- Foot for the right rear leg of a stepladder. It also braces the leg against the lowest cross member.
- Datum: the leg's outer rear corner at the floor. The leg is a channel open inward, 40 mm deep, with 3 mm walls, a 29 mm rear flange and a 17 mm front one. It leans 12.8° forward and 3.6° inward, and is cut level 9 mm above the floor.
- Two 5 mm rivets pass through the leg's side wall, 14 mm from its rear face, 25 and 92 mm up along the leg from the datum.
- The cross member is a channel open below, 22 mm high, 19 mm deep, 1.9 mm thick, against the rear flange. Its 4.8 mm rivet is 179 mm inward and 259 mm up the 12.8° lean.
- A rubber pad, 43 x 40 x 5.5 mm, must stand 3.5 mm proud. Its four 5.5 mm studs snap through, 13 mm inward and 8 mm outward of its middle and 9 mm to each side.
- Load: 360 N down; 50 N sideways at the ladder's top.
- 100,000 right-hand feet a year.

Sole, rail liner and strut are one polypropylene injection moulding, which saves a separate brace and its rivets. Walls are 3 mm, with 2.2° of draft on the liner's front wall, and the shape is hollow and open to one side so that it leaves the tool.

The sole is 48 x 45 mm. The leg's cut end stands on it, so the 360 N goes straight into the pad, about 0.2 MPa, and not through the rivets. A pocket leaves a 2.5 mm rim round the pad, and the floor above it falls 1.5° as draft.

The liner fits inside the leg with room at the front flange, which grows with the draft from the flange's edge to the side wall: from 0.4 to 0.9 mm at the liner's top, and from 0.6 to 1.2 mm at the sole. From there a web runs along the rear flange and out to the cross member, stiffened by a curved flange on top. It ends in a seat for the member and a 3 mm tab that rises inside it, 8 mm past the rivet.

The holes are drilled after moulding, 5.2 and 4.9 mm, square to their walls.

The part in OpenSCAD (millimetres):

```openscad
/*
Rear foot right.

The origin is the leg's outer rear corner at the floor. x runs inward, y forward from the leg's rear face
and z up the 12.8° lean, so the sole lies tilted. Built as the left foot, inward to -x, and mirrored last.
*/

$fn = 96;
eps = 0.01;

HEIGHT = 1744;
SPREAD = 1046;
FRONT_BASE = 555;
FRONT_LEAN = 17;
REAR_LEAN = 12.8;
FLARE = 3.6;
REAR_WEB = 40;
RAIL_CORNER = 4.5;
GAUGE = 17;  // from the web to the line of rivets in a flange
RAIL_WALL = 3;
HORIZONTALS = [261, 850, 1417];
HORIZONTAL_FACE = 22;
HORIZONTAL_DEPTH = 19;
RUNG_WALL = 1.9;
PIVOT_DROP = 34;
PIVOT_DEPTH = 13;
PIVOT_PLAY = 0.25;
FOOT_WALL = 3;
FOOT_DRAFT = 2.2;
STRUT_RIVET_X = 92;
TAB_ABOVE = 8;
REAR_FOOT_RIVETS = [25, 92];
REAR_FOOT_DEPTH = 14;
REAR_FOOT_RIM = [140, [44, 88], [198, 234]];
REAR_FOOT_BACK = [[10, 115], [100, 175], [166, 249]];  // the back is an arc through three points
REAR_FOOT_LIP = 22;
REAR_STRUT_TIP = 26;
SOLE_TOP = 9;
SOLE_RIM = 2.5;
SOLE_LEDGE = 1;
SOLE_CORNER = 5;
SOLE_DRAFT = 2;
SOLE_FALL = 1.5;
REAR_SOLE = [48, 45];
REAR_STUDS = [[-13, 9], [8, 9]];
STUD_D = 5.5;
PAD_T = 5.5;
PAD_PROUD = 3.5;
RIVET_HOLE = 5.2;
BLIND_HOLE = 4.9;
LOOSE = 0.2;  // from the liner's lip to the plane of the front flange's inner face
PIVOT_WASHER = [6.4, 12, 1.6];  // bore, outside, thickness
TAPER = tan(FLARE);
SIDES = [1, -1];

function up_slope(height, depth, lean) = (height + depth * sin(lean)) / cos(lean);

PIVOT_SLOPE = up_slope(HEIGHT - PIVOT_DROP, PIVOT_DEPTH, REAR_LEAN);
PIVOT_Y = SPREAD / 2 - PIVOT_DEPTH * cos(REAR_LEAN) - PIVOT_SLOPE * sin(REAR_LEAN);
PIVOT_UP_FRONT = (PIVOT_Y + SPREAD / 2) * sin(FRONT_LEAN) + (HEIGHT - PIVOT_DROP) * cos(FRONT_LEAN);
SKIRT_X = FRONT_BASE / 2 - PIVOT_UP_FRONT * TAPER;
HINGE_GAP = PIVOT_WASHER[2] + PIVOT_PLAY;
REAR_BASE = 2 * (SKIRT_X - HINGE_GAP + PIVOT_SLOPE * TAPER);

// The outside of the rail's web: x out of the web, y along the depth, z up the rail
module rail_face() {
    rotate([0, -FLARE, 0]) children();
}

// A rounded block that hangs from its top and narrows downward with the draft
module drafted(size, corner, top, depth, draft) {
    hull()
        for (i = SIDES, j = SIDES)
            translate([i * (size.x / 2 - corner), j * (size.y / 2 - corner), top - depth])
                cylinder(r1 = corner - depth * tan(draft), r2 = corner, h = depth);
}

// The plate under a rail's end, with a pocket for the pad and holes for its studs.
module sole(size, studs) {
    difference() {
        drafted(size, SOLE_CORNER, SOLE_TOP, SOLE_TOP - PAD_PROUD, SOLE_DRAFT);
        drafted(size - 2 * [SOLE_RIM, SOLE_RIM], SOLE_CORNER - SOLE_RIM, PAD_T, PAD_T, -SOLE_DRAFT);
        for (stud = studs, side = SIDES)
            translate([stud.x, side * stud.y, 0])
                cylinder(d = STUD_D, h = 2 * SOLE_TOP);
    }
}

// The middle of a sole on the floor, in its foot brace.
module sole_seat(lean, web, size) {
    rotate([lean, 0, 0])
        translate([SOLE_LEDGE - size.x / 2, SOLE_TOP * tan(lean) + web / 2 / cos(lean), 0])
            children();
}

REAR_TAB = [STRUT_RIVET_X - REAR_BASE / 2, RAIL_WALL + RUNG_WALL,
            HORIZONTALS[0] * cos(FLARE) - GAUGE * sin(FLARE)];

// All that lies over the floor of the foot brace.
// Inside the brace the sole falls toward its open side, as draft.
module over_floor() {
    sole_seat(REAR_LEAN, REAR_WEB, REAR_SOLE)
        translate([REAR_SOLE.x / 2 - SOLE_LEDGE - RAIL_WALL - FOOT_WALL, 0, SOLE_TOP])
            rotate([0, -SOLE_FALL, 0])
                translate([-FRONT_BASE, -FRONT_BASE, 0])
                    cube([2 * FRONT_BASE, 2 * FRONT_BASE, FRONT_BASE]);
}

// A foot brace's holes, square to its walls and to the size of their rivets.
module drilled() {
    difference() {
        children();
        rail_face()
            for (z = REAR_FOOT_RIVETS)
                translate([-RAIL_WALL - FOOT_WALL - 1, REAR_FOOT_DEPTH, z])
                    rotate([0, 90, 0])
                        cylinder(d = RIVET_HOLE, h = FOOT_WALL + 1 + eps);
        translate(REAR_TAB - [0, eps, 0])
            rotate([-90, 0, 0])
                cylinder(d = BLIND_HOLE, h = FOOT_WALL + 1 + eps);
    }
}

// All that lies inward of a foot brace's curved edge.
module inside_rim(rim) {
    radius = rim[0];
    far = FRONT_BASE;
    rotate([90, 0, 0])
        linear_extrude(far, center = true)
            offset(r = radius, $fn = 720)
                offset(delta = -radius)
                    polygon([[-rim[1].x, -far], [-rim[1].x, rim[1].y], [-rim[2].x, rim[2].y],
                             [-rim[2].x, far], [-far, far], [-far, -far]]);
}

function arc_centre(p) =
    let (b = p[1] - p[0], c = p[2] - p[0], d = 2 * (b.x * c.y - b.y * c.x))
    p[0] + [c.y * (b * b) - b.y * (c * c), b.x * (c * c) - c.x * (b * b)] / d;

// All that lies over the strut's curved flange.
module over_back(inset) {
    centre = arc_centre(REAR_FOOT_BACK);
    translate([-centre.x, 0, centre.y])
        rotate([90, 0, 0])
            cylinder(r = norm(REAR_FOOT_BACK[0] - centre) + inset, h = FRONT_BASE, center = true, $fn = 720);
}

REAR_LIP = [-REAR_FOOT_LIP - REAR_FOOT_BACK[0][1] * TAPER, REAR_WEB - RAIL_WALL - LOOSE, 0];  // the deepest point of the brace

// The brace's far side: drafted from the rail to the lip, then tapering to the strut's tip
function liner_y(x) = REAR_LIP.y - (x - REAR_LIP.x) * tan(FOOT_DRAFT);
function strut_y(x) = REAR_LIP.y
    + (x - REAR_LIP.x) * (REAR_STRUT_TIP - REAR_LIP.y) / (-REAR_FOOT_BACK[2].x - REAR_LIP.x);

// The brace seen from above, where the rail's web is at x
module rear_foot_plan(x) {
    corner = RAIL_CORNER - RAIL_WALL;
    end = -FRONT_BASE / 2;
    hull() {
        translate([x - corner, RAIL_WALL + corner]) circle(corner);
        translate([x - corner, liner_y(x - corner) - corner / cos(FOOT_DRAFT)]) circle(corner);
        polygon([[REAR_LIP.x, REAR_LIP.y], [end, strut_y(end)], [end, RAIL_WALL]]);
    }
}

// What lies inward of the rail's web, over the sole and under the strut's curved flange.
module rear_foot_prism() {
    top = REAR_TAB.z - FOOT_WALL;
    difference() {
        hull()
            for (z = [0, top - eps])
                translate([0, 0, z])
                    linear_extrude(eps)
                        rear_foot_plan(-RAIL_WALL / cos(FLARE) - z * TAPER);
        over_back(0);
        sole_seat(REAR_LEAN, REAR_WEB, REAR_SOLE)
            translate([-FRONT_BASE, -FRONT_BASE, SOLE_TOP - eps - FRONT_BASE])
                cube([2 * FRONT_BASE, 2 * FRONT_BASE, FRONT_BASE]);
    }
}

// The inside of the brace, up to its walls and the liner's lip
module rear_foot_hollow() {
    difference() {
        rail_face()
            translate([-RAIL_WALL - FOOT_WALL - FRONT_BASE, RAIL_WALL + FOOT_WALL, -FRONT_BASE])
                cube([FRONT_BASE, 4 * REAR_WEB, 2 * FRONT_BASE]);
        over_back(FOOT_WALL);
        intersection() {
            translate(REAR_LIP)
                rotate([0, 0, -FOOT_DRAFT])
                    translate([-FRONT_BASE, -FOOT_WALL, -FRONT_BASE])
                        cube([2 * FRONT_BASE, 4 * REAR_WEB, 2 * FRONT_BASE]);
            rail_face()
                translate([-REAR_FOOT_LIP, 0, -FRONT_BASE])
                    cube([FRONT_BASE, 4 * REAR_WEB, 2 * FRONT_BASE]);
        }
    }
}

module rear_foot_cuts() {
    intersection() {
        over_floor();
        union() {
            rear_foot_hollow();
            inside_rim(REAR_FOOT_RIM);
        }
    }
}

// A web along the rear flange, with a curved flange on top and a liner in the rail.
module rear_foot_moulding() {
    difference() {
        union() {
            rear_foot_prism();
            sole_seat(REAR_LEAN, REAR_WEB, REAR_SOLE) sole(REAR_SOLE, REAR_STUDS);
        }
        rear_foot_cuts();
        // a seat for the horizontal
        translate([0, RAIL_WALL, REAR_TAB.z])
            cube([FRONT_BASE, 2 * HORIZONTAL_DEPTH, HORIZONTAL_FACE], center = true);
    }
    // the tab inside it
    tab_height = HORIZONTAL_FACE + FOOT_WALL;
    translate([-REAR_FOOT_RIM[2].x, REAR_TAB.y, REAR_TAB.z + TAB_ABOVE - tab_height])
        cube([2 * (REAR_FOOT_RIM[2].x + REAR_TAB.x), FOOT_WALL, tab_height]);
}

mirror([1, 0, 0]) drilled() rear_foot_moulding();
```
